Users read the set volume of an electronic pipette through this clear cover, which lies flush in the head's domed face of 350 mm radius and is wiped with 70% ethanol. Taking the dome's crown as datum, its recess is 50.2 mm wide and runs from 12.6 mm below to 23.6 mm above; the picture, 36 × 24.5 mm, is centred 4 mm above the crown, and the display's glass lies 3.8 mm under it. A black frame fills the recess beneath the cover down to a flat floor 3.4 mm under the crown, which leaves the two parts only about 2 mm together at the upper corners, and 20,000 covers are needed a year.

A clear part that is wiped with ethanol rules out acrylic, which alcohol can craze. Polycarbonate bears it better, though repeated wiping is still to be tested.

The outer face follows the 350 mm dome, so no step collects liquid. The inner face is concentric with it, at 348.8 mm. That gives an even 1.2 mm wall, which fills and cools evenly and hardly bends the view of the digits. At the upper corners 1.2 mm leaves about 0.9 mm for the frame below.

The outline is 0.15 mm smaller than the recess all round. The window is injection moulded in a polished tool, parted half way up the edge and gated there, so neither face that people look through carries a mark. It is bonded to the frame, which needs no clips or holes in the clear area.

The model, in build123d:

```python
"""Window. x runs across, y up the face and z out of it; the dome's crown lies at (0, 25, 1.1), not at the origin."""

from build123d import *

CROWN_R = 350
CROWN_AT = (0, 25, 1.1)
WINDOW_EDGE, WINDOW_T = [(23.6, 12.5), (25, 29), (24.2, 44), (0, 48.5)], 1.2


def crown(depth):
    """All that lies deeper than this under the domed face."""
    with BuildPart() as dome, Locations(Vector(CROWN_AT) - Vector(0, 0, CROWN_R)):
        Sphere(CROWN_R - depth, rotation=(0, 90, 0))
    return dome.part


def window_outline(grow):
    low, side, high, apex = (Vector(point) + Vector(way) * grow for point, way in zip(WINDOW_EDGE, ((0.9, -1), (1, 0), (0.9, 0.9), (0, 1))))
    with BuildSketch() as outline:
        with BuildLine():
            ThreePointArc(low, side, high)
            ThreePointArc(*[(-point.X, point.Y) for point in (low, side, high)])
            ThreePointArc(high, apex, (-high.X, high.Y))
            Line(low, (-low.X, low.Y))
        make_face()
        fillet(outline.vertices(), 0.8 + grow)
    return outline.sketch


with BuildPart() as window:
    extrude(window_outline(-0.05), 4, both=True)
    add(crown(0), mode=Mode.INTERSECT)
    add(crown(WINDOW_T), mode=Mode.SUBTRACT)

result = window.part
```
